- Body of a powered robot-arm joint; it holds gear and motor and carries the next link at its side. 30 a year; no costly tooling.
- Datum: where the joint's axis meets the side branch's axis; + is toward the cap.
- Motor and gear go in from the − end, one after the other, and form a pack: 110 mm across from −53 to −22, then a 90 mm motor to +26. Twelve M4 screws on a 102 circle come through the pack from the − end.
- A turning flange, 110 mm across, ends at −62.
- A 100 mm circuit board sits at +46. The cap is 118 mm across, on a plane tilted 12°, high at the branch, that crosses the axis at +48.
- The next link's face lies 66.5 mm from the axis: 110 mm across, twelve M4 on a 98 circle, a 30 × 9 mm pilot, and an M4 locating screw, radial, 4.5 mm behind the face.
- Wires pass from the board out through the pilot.
- Load: 200 N m at gear and side face.

A barrel with a branch at right angles and a deep hollow wastes most of a billet. For 30 a year a die does not pay, so it is sand-cast in A356, then bored, milled and powder-coated.

The barrel is 118 mm outside and 110 inside, which leaves a 4 mm wall. The 110 bore is machined from the output end to a shoulder at −22. This 12 mm shoulder takes the pack's twelve M4 threads. At 200 N m each screw carries 200 / (12 × 0.051) = 327 N. Its opening clears the motor by 0.3 mm all round.

Behind the shoulder the barrel opens to 110 mm again, for board and wires.

The branch is 110 mm across. Between the screw bosses and the pilot it is pocketed down to the barrel, with 4.5 mm ribs, which saves mass and avoids thick spots in the casting. The 30 mm pilot bore runs on through the barrel's wall and so makes the wires' way out.

The rim is cut at 12° to meet the cap.

The model, in CadQuery:

```python
"""Housing large."""

from math import cos, radians, sin, tan
import cadquery as cq

PITCH = {2.5: 0.45, 3: 0.5, 4: 0.7, 5: 0.8, 6: 1, 8: 1.25, 10: 1.5, 12: 1.75, 16: 2}
TAP_DRILL = {2.5: 2.05, 3: 2.5, 4: 3.3, 5: 4.2, 6: 5, 8: 6.8, 10: 8.5, 12: 10.2, 16: 14}
CAP_HEAD = {2.5: 4.5, 3: 5.5, 4: 7, 5: 8.5, 6: 10, 8: 13}
LEAD = 0.5  # lead-in chamfer
SHOULDER_OFFSET = 140.5
SLANT = 12
LOCK_PLAY = 0.1
RIM_BEAD, NECK_BAND, NECK_SLANT = (0.8, 3), (0.6, 1.5), -9  # raised on a housing, at its rim and at its output end: how far, and the least width


class Large:
    """Joints 1 to 3. z runs from the output to the cap, and the branch points along x."""
    radius, bore, rim, crown = 59, 55, 48, 72
    out, branch, branch_r, blend = -74, SHOULDER_OFFSET - 74, 55, 4.5
    flange_t, disc = 12, 4
    bolt, bolts, bolt_r, bolt_length = 4, 12, 49, 12
    pilot_r, lock_z, rib, boss_r = 15, 4.5, 4.5, 5
    spline_t, recess, race_t, hat_t = 10, 2, 24, 3  # size 25 strain-wave unit
    fixed_r, fixed_screws = 51, 12
    can_r, can_flange, shoulder_t = 45, 5, 12

    # the stack along a joint's axis
    back = out + flange_t
    front = back + 0.5
    spline_z = back - recess
    race_z = spline_z + spline_t
    hat_z = race_z + race_t
    can_z = hat_z + hat_t
    shoulder_z = can_z + can_flange
    thread = bolt_length - disc + 1.2


def polar(r, angle):
    return r * cos(radians(angle)), r * sin(radians(angle))


def bolt_circle(r, count):
    """Evenly spaced places, the first half a pitch from x."""
    return [polar(r, 180 / count + 360 * k / count) for k in range(count)]


def slanted(z, slant=SLANT):
    """The plane of a housing's rim or a cap's crown, high at the branch."""
    a = radians(slant)
    return cq.Plane(origin=(0, 0, z), xDir=(cos(a), 0, sin(a)), normal=(-sin(a), 0, cos(a)))


def half_space(edge, depth):
    """A block on one side of a slanted plane, larger than the housing."""
    return cq.Workplane(edge).rect(400, 400).extrude(depth)


def barrel(r, z0, z1):
    """A cylinder about z, with its seam away from the branch."""
    return cq.Workplane(cq.Plane(origin=(0, 0, z0), xDir=(-1, 0, 0), normal=(0, 0, 1))).circle(r).extrude(z1 - z0)


def raised_band(j, rise, z0, z1, waste):
    """A band round the barrel that runs out at a slanted edge."""
    return (
        barrel(j.radius + rise, z0, z1)
        .cut(waste)
        .edges()
        .filter(lambda e: e.geomType() == "ELLIPSE")
        .chamfer(rise + 0.2)
    )


def housing_skin(j):
    """Barrel and branch, blended, with the rim's bead and the band at the output end; the barrel runs past the rim."""
    neck = slanted(j.front + NECK_BAND[1] - j.radius * tan(radians(NECK_SLANT)), NECK_SLANT)
    bead = slanted(j.rim - RIM_BEAD[1] - 1)
    return (
        barrel(j.radius, j.front, j.crown)
        .union(cq.Workplane("YZ").circle(j.branch_r).extrude(j.branch))
        .edges()
        .filter(lambda e: e.geomType() not in ("CIRCLE", "LINE"))
        .fillet(j.blend)
        .union(raised_band(j, RIM_BEAD[0], 0, j.crown, half_space(bead, -200)))
        .union(raised_band(j, NECK_BAND[0], j.front, 0, half_space(neck, 200)))
    )


def branch_pockets(j):
    """The pockets between the branch's ribs, down to the barrel."""
    # x of the plan runs through a screw
    plan = cq.Workplane("YZ", origin=(j.branch, 0, 0)).transformed(rotate=(0, 0, 180 / j.bolts))
    ring = plan.circle(j.branch_r - j.rib).circle(j.pilot_r + j.rib).extrude(-j.branch)
    bosses = plan.polarArray(j.bolt_r, 0, 360, j.bolts).circle(j.boss_r).extrude(-j.branch)
    ribs = (
        plan.polarArray((j.bolt_r + j.pilot_r) / 2, 0, 360, j.bolts)
        .rect(j.bolt_r - j.pilot_r, j.rib)
        .extrude(-j.branch)
    )
    return (
        ring.cut(bosses)
        .cut(ribs)
        .edges("|X")
        .fillet(j.rib / 4)  # rounds the corners
        .cut(barrel(j.radius, -j.crown, j.crown))
    )


def housing_bore(j):
    """The room in the barrel: the reducer's seat, the tapped shoulder and the cast space behind it."""
    neck, end = j.can_r + 0.3, j.shoulder_z + j.shoulder_t
    profile = [
        (0, j.front),
        (j.bore + LEAD, j.front),
        (j.bore, j.front + LEAD),
        (j.bore, j.shoulder_z),
        (neck, j.shoulder_z),
        (neck, end),
        (j.bore - 2, end),
        (j.bore, end + 2),
        (j.bore, j.crown),
        (0, j.crown),
    ]
    return (
        cq.Workplane("XZ")
        .polyline(profile)
        .close()
        .revolve(360, (0, 0, 0), (0, 1, 0))
        .rotate((0, 0, 0), (0, 0, 1), 180)
    )


def window_depth(j):
    """The pilot bore runs on through the barrel's wall, for the wires."""
    return j.branch - j.bore + 4


def socket_holes(j, d, depth):
    """Holes for the coupling's screws, down from the branch's face."""
    return (
        cq.Workplane("YZ", origin=(j.branch, 0, 0))
        .pushPoints(bolt_circle(j.bolt_r, j.bolts))
        .circle(d / 2)
        .extrude(-depth)
    )


def pilot_bore(j, depth):
    """The pilot bore with its lead-in."""
    return (
        cq.Workplane("XY")
        .polyline([
            (j.branch, 0),
            (j.branch, j.pilot_r + LEAD),
            (j.branch - LEAD, j.pilot_r),
            (j.branch - depth, j.pilot_r),
            (j.branch - depth, 0),
        ])
        .close()
        .revolve(360, (0, 0, 0), (1, 0, 0))
    )


def lock_hole(j, radius, d, depth):
    """The way of a coupling's radial locating screw."""
    return cq.Workplane("XZ", origin=(j.branch - j.lock_z, radius, 0)).circle(d / 2).extrude(depth)


def cut_socket(j, part, bore_depth):
    """The tapped half of a coupling: threads for the standing screws, the pilot bore and the way of the locating screw."""
    return (
        part
        # blind threads, drilled two pitches deeper
        .cut(socket_holes(j, j.bolt, j.thread))
        .cut(socket_holes(j, TAP_DRILL[j.bolt], j.thread + 2 * PITCH[j.bolt]))
        .cut(pilot_bore(j, bore_depth))
        .cut(lock_hole(j, j.branch_r + 2, CAP_HEAD[j.bolt] + 0.5, 3))
        .cut(lock_hole(j, j.branch_r, j.bolt + LOCK_PLAY, j.branch_r - j.pilot_r + 1))
    )


j = Large

shoulder_holes = (
    cq.Workplane("XY", origin=(0, 0, j.shoulder_z))
    .pushPoints(bolt_circle(j.fixed_r, j.fixed_screws))
    .circle(j.bolt / 2)
    .extrude(j.shoulder_t + 2)
)

part = (
    housing_skin(j)
    .cut(half_space(slanted(j.rim), 200))
    .cut(branch_pockets(j))
    .cut(housing_bore(j))
    .cut(shoulder_holes)
)

result = cut_socket(j, part, window_depth(j))
```
